Behind the glowing ring of a round robot, a self-adhesive LED strip 10 mm wide must stand upright all the way round, facing outward, with its middle 16 mm above a flat steel deck. The support for it comes in four equal pieces, 4,000 a year in all. In each quarter the deck has M3 threads 223.5 mm from the robot's axis, at the quarter's middle and 33 degrees to each side. Electronic units and screw heads fill the deck out to a radius of 217 mm, and the ring's inner lips begin at 236 mm; the strip with its lamps needs about 3 mm of that room. The only load is the strip's own pull as it is wound on, at indoor temperatures.

An L-section does the job: a foot on the deck and a wall for the strip. At 4,000 a year a small mould pays, and ABS is stiff enough for a part that carries almost nothing.

The wall's outside starts at 231 mm radius, which leaves 5 mm to the ring's lips for strip and lamps. It is 26 mm high, so a strip that covers 11 to 21 mm has 5 mm spare above it. The foot runs in to 218 mm, clear of the units, and has three 3.4 mm holes.

The foot is 2 mm thick and the wall tapers from 2.3 to 1.7 mm, with a 1 mm round in the inner corner. Both wall faces lean 0.3 mm over their height, so the piece draws straight up. Each piece spans 86 degrees, so neighbours never touch.

CAD program (FreeCAD, mm):

```python
"""Lamp carrier. A quarter of the band that carries the light strip; its middle lies on the x axis."""

from math import cos, radians, sin

import FreeCAD as App
import Part
from FreeCAD import Vector

CLEARANCE = {3: 3.4, 4: 4.5, 5: 5.5, 6: 6.6}
LAMP_R0, LAMP_R1, LAMP_H, LAMP_WALL, LAMP_ARC, LAMP_SCREW_R, LAMP_SCREW_ANGLES = 218, 231, 26, 2, 86, 223.5, (-33, 0, 33)


def polar(radius, angle):
    return radius * cos(radians(angle)), radius * sin(radians(angle))


section = [(LAMP_R0, 0), (LAMP_R1, 0), (LAMP_R1 - 0.3, LAMP_H), (LAMP_R1 - LAMP_WALL, LAMP_H), (LAMP_R1 - LAMP_WALL - 0.3, LAMP_WALL), (LAMP_R0, LAMP_WALL)]
profile = Part.Face(Part.makePolygon([Vector(x, 0, z) for x, z in [*section, section[0]]]))
profile.rotate(Vector(0, 0, 0), Vector(0, 0, 1), -LAMP_ARC / 2)
part = profile.revolve(Vector(0, 0, 0), Vector(0, 0, 1), LAMP_ARC)

# the inner corner between floor and wall
corner = [e for e in part.Edges if isinstance(e.Curve, Part.Circle) and abs(e.Curve.Radius - section[4][0]) < 0.01]
part = part.makeFillet(LAMP_WALL / 2, corner)

holes = [Part.makeCylinder(CLEARANCE[3] / 2, LAMP_WALL, Vector(*polar(LAMP_SCREW_R, a), 0)) for a in LAMP_SCREW_ANGLES]
result = part.cut(holes)
Part.show(result)
```
